The main switch on a vehicle's control panel must not catch on passing people or goods, so it has to sit sunk in the panel. The panel is 3 mm steel, and its opening will be cut to suit. The switch has a round dial 66 mm across, and its knob stands 36 mm above the face that it is mounted on. That face is a thin steel plate which closes the rear of this piece. A touchscreen begins 77 mm above the switch's centre, and the panel ends 59 mm below it. The switch is turned by hand, indoors. 120 a year.

What is wanted is a short tunnel between panel and mounting plate. A slice of square steel tube is one already, with closed corners and nothing to fold. It is S235, 80 × 80 × 3 mm, sawn to length and welded at both ends.

The length follows from the knob. With 34 mm of tube and the panel's 3 mm, the pocket is 37 mm deep, and the 36 mm knob stays 1 mm below the panel's face.

Inside, the tube measures 74 mm, so the dial has 4 mm on every side. Outside, it reaches 40 mm from the switch's centre, well short of the touchscreen and of the panel's lower edge.

The part in OpenSCAD (millimetres):

```openscad
// Switch pocket.

$fn = 96;

POCKET = 80;
POCKET_WALL = 3;
POCKET_DEPTH = 34;
POCKET_R = 1.5 * POCKET_WALL;

module rounded_square(size, radius) {
    offset(r = radius)
        square(size - 2 * radius, center = true);
}

module box_section(size, wall, radius) {
    difference() {
        rounded_square(size, radius);
        rounded_square(size - 2 * wall, radius - wall);
    }
}

linear_extrude(height = POCKET_DEPTH)
    box_section(POCKET, POCKET_WALL, POCKET_R);
```
